Output shaft and last gear of a steering servo, 10,000 a year. Datum: lower face of its lower bearing, z up.
- Lower bearing: 6 x 13 x 3.5 mm, its bore on a fixed boss. Upper: 6 x 10 x 2.5 mm, z 9.3 to 11.8, slipped on by hand; a seal ring of 1.2 mm cord lies on top.
- Driver: 15 teeth, module 0.4, 20 degrees, 11.4 mm away, z 0.9 to 6.5. Ratio 2.8. On its axis a 15.8 mm wheel turns from z 6.5 to 8.8.
- Housing: 18 mm bore round the wheel; roof's top at z 13.4.
- Arm: standard 25-tooth spline, 5.9 mm, 4 mm deep socket, M3 screw; tip at z 17.5.
- Sensor block below: 5 x 3.42 mm, R1, top at z 5.3; it slides lengthwise by 0.2 mm each way.
- Stop pin 2 x 5 mm at radius 6.6, top at z 8.8, 520 N. It swings 95 degrees to each side of the direction away from the driver, and so stays clear of the 15.8 mm wheel.
- Stall: 3.43 N m, with 172 N on the arm.

The spline is finer than our hobs can cut and ends blind at the seal's seat. I therefore mould the blank in metal powder, 16MnCr5, with the spline in it. It is then turned, hobbed, case-hardened and ground at both bearing seats.

The ratio gives 42 teeth, 17.6 mm across, with a 4.8 mm face that stays 0.5 mm under the neighbouring wheel. The lower bearing sits inside the wheel, close to the tooth force, in a 12.99 mm press seat. That leaves 1.4 mm of steel under the tooth roots.

A 6.4 mm hub passes the neighbouring wheel and forms the upper bearing's shoulder. The journal is 5.995 mm, so that bearing slips on and no press force goes through its balls.

At the spline's root, 5.1 mm over an M3 thread, stall gives about 150 MPa in torsion. The thread is 6 mm deep. A pocket of 5.4 x 3.4 mm takes the sensor block. The stop pin is bonded 2.2 mm deep in a 2.03 mm hole.

The part in CadQuery (millimetres):

```python
"""Output gear. Its z = 0 is the underside of the teeth, 1.2 mm above the lower bearing's lower face."""

import math
import cadquery as cq


class Gear:
    def __init__(self, module, teeth, shift, backlash, topping=0):
        self.module = module
        self.teeth = teeth
        self.shift = shift
        self.backlash = backlash  # this gear's share
        self.topping = topping  # turned off the tip diameter

    @property
    def tip_d(self):
        return self.module * (self.teeth + 2 + 2 * self.shift) - self.topping

    @property
    def root_d(self):
        return self.module * (self.teeth - 2.5 + 2 * self.shift)


class Bearing:
    def __init__(self, bore, d, width, inner_ring_d, outer_ring_bore, ball_d, balls):
        self.bore = bore
        self.d = d
        self.width = width
        self.inner_ring_d = inner_ring_d
        self.outer_ring_bore = outer_ring_bore
        self.ball_d = ball_d
        self.balls = balls


BREAK = 0.1
LEAD_IN = 0.3
ROOT_R = 0.3
STEEL_PRESS = 0.01
SLIP = 0.03
PUSH_FIT = 0.005
OUTPUT_WHEEL = Gear(0.4, 42, 0, 0.008)
PRESSURE_ANGLE = 20
OUTPUT_FACE = 4.8
OUTPUT_H = 16.3
TIP_CHAMFER = 0.15
HUB_D = 6.4
HUB_TOP = 8.1
SHAFT_CORD = 1.2
SPLINE_D, SPLINE_TEETH, SPLINE_L, SPLINE_CHAMFER = 5.9, 25, 4.2, 0.5  # the standard 25T servo spline
GROOVE_W, GROOVE_FLOOR, GROOVE_DEPTH = 0.6, 0.1, 0.4
HORN_THREAD_D, HORN_SINK_D = 3, 3.7  # M3 for the horn's screw
HORN_THREAD_L, HORN_DRILL_D, HORN_DRILL_L = 6, 2.5, 8
STOP_PIN_R, STOP_PIN_D, STOP_PIN_L, STOP_PIN_PROUD = 6.6, 2, 5, 2.8
STOP_HOLE_D = STOP_PIN_D + SLIP  # bonded: a hardened hole this fine cannot be ground for a press fit
STOP_HOLE_L = STOP_PIN_L - STOP_PIN_PROUD
UPPER_BEARING = Bearing(6, 10, 2.5, 7.1, 8.8, 1.2, 11)  # MR106
LOWER_BEARING = Bearing(6, 13, 3.5, 8, 11, 2, 9)  # 618/6, which takes four fifths of the tooth force
NAVE_D = 14.6
NAVE_H = 0.8
LOWER_SEAT_TOP = 2.3
JOURNAL_D, JOURNAL_TOP = UPPER_BEARING.bore - PUSH_FIT, HUB_TOP + UPPER_BEARING.width + SHAFT_CORD  # the bearing slips on by hand
LOWER_SEAT_D = LOWER_BEARING.d - STEEL_PRESS
BEARING_RELIEF_D, BEARING_RELIEF_H = 9.6, 0.2
POCKET_Z, POCKET_L, POCKET_W, POCKET_H = LOWER_SEAT_TOP + BEARING_RELIEF_H, 5.4, 3.4, 1.7
COUPLER_R = 1


def polar(radius, angle):
    return radius * math.cos(math.radians(angle)), radius * math.sin(math.radians(angle))


def tooth_spaces(gear, height):
    """The involute spaces of a gear whose first tooth lies on +x."""
    pressure = math.radians(PRESSURE_ANGLE)
    pitch_r = gear.module * gear.teeth / 2
    base_r, root_r, top_r = pitch_r * math.cos(pressure), gear.root_d / 2, gear.tip_d / 2 + 0.02
    width = gear.module * (math.pi / 2 - 2 * gear.shift * math.tan(pressure)) + gear.backlash

    def flank(radius, side):
        roll = math.acos(base_r / radius)
        angle = width / (2 * pitch_r) + math.tan(roll) - roll - math.tan(pressure) + pressure
        return polar(radius, side * math.degrees(angle))

    middle_r = 0.6 * root_r + 0.4 * top_r
    space = (
        cq.Workplane("XY")
        .moveTo(*flank(root_r, -1))
        .threePointArc(flank(middle_r, -1), flank(top_r, -1))
        .lineTo(top_r + gear.module, 0)
        .lineTo(*flank(top_r, 1))
        .threePointArc(flank(middle_r, 1), flank(root_r, 1))
        .threePointArc((root_r, 0), flank(root_r, -1))
        .close()
        .extrude(height)
        .val()
    )
    return (
        cq.Workplane("XY")
        .polarArray(0, 180 / gear.teeth, 360, gear.teeth)
        .eachpoint(lambda loc: space.moved(loc), True)
    )


def spline_grooves():
    groove = (
        cq.Workplane("XY")
        .polyline([
            (0, -GROOVE_FLOOR / 2),
            (GROOVE_DEPTH, -GROOVE_W / 2),
            (GROOVE_DEPTH + BREAK, 0),
            (GROOVE_DEPTH, GROOVE_W / 2),
            (0, GROOVE_FLOOR / 2),
        ])
        .close()
        .extrude(SPLINE_L)
        .val()
    )
    return (
        cq.Workplane("XY", origin=(0, 0, OUTPUT_H - SPLINE_L))
        .polarArray(SPLINE_D / 2 - GROOVE_DEPTH, 180 / SPLINE_TEETH, 360, SPLINE_TEETH)
        .eachpoint(lambda loc: groove.moved(loc), True)
    )


tip_r = OUTPUT_WHEEL.tip_d / 2
gear = (
    cq.Workplane("XZ")
    .polyline([
        (0, -NAVE_H),
        (NAVE_D / 2, -NAVE_H),
        (NAVE_D / 2, 0),
        (tip_r - TIP_CHAMFER, 0),
        (tip_r, TIP_CHAMFER),
        (tip_r, OUTPUT_FACE - TIP_CHAMFER),
        (tip_r - TIP_CHAMFER, OUTPUT_FACE),
        (HUB_D / 2, OUTPUT_FACE),
        (HUB_D / 2, HUB_TOP),
        (JOURNAL_D / 2, HUB_TOP),
        (JOURNAL_D / 2, JOURNAL_TOP),
        (SPLINE_D / 2, JOURNAL_TOP + LEAD_IN),
        (SPLINE_D / 2, OUTPUT_H - SPLINE_CHAMFER),
        (SPLINE_D / 2 - SPLINE_CHAMFER, OUTPUT_H),
        (0, OUTPUT_H),
    ])
    .close()
    .revolve(360, (0, 0, 0), (0, 1, 0))
)
gear = (
    gear.edges("%CIRCLE")
    .filter(lambda e: abs(e.Center().z - OUTPUT_FACE) < 1e-3 and e.radius() < HUB_D / 2 + ROOT_R)
    .fillet(ROOT_R)
)
gear = gear.faces(">Z").workplane().cskHole(HORN_THREAD_D, HORN_SINK_D, 90, depth=HORN_THREAD_L)
gear = gear.faces(">Z").workplane().hole(HORN_DRILL_D, HORN_DRILL_L)

# Seat for the lower bearing and pocket for the coupler
gear = gear.faces("<Z").workplane().hole(LOWER_SEAT_D, NAVE_H + LOWER_SEAT_TOP)
gear = gear.faces("<Z").edges(cq.selectors.RadiusNthSelector(0)).chamfer(LEAD_IN)
gear = gear.faces("<Z").workplane().hole(BEARING_RELIEF_D, NAVE_H + POCKET_Z)
gear = gear.cut(
    cq.Workplane("XY", origin=(0, 0, POCKET_Z))
    .box(POCKET_L, POCKET_W, POCKET_H, centered=(True, True, False))
    .edges("|Z")
    .fillet(COUPLER_R)
)
gear = gear.cut(
    cq.Workplane("XY", origin=(STOP_PIN_R, 0, OUTPUT_FACE)).circle(STOP_HOLE_D / 2).extrude(-STOP_HOLE_L)
)
gear = gear.cut(tooth_spaces(OUTPUT_WHEEL, OUTPUT_FACE))
gear = gear.cut(spline_grooves())

result = gear
```
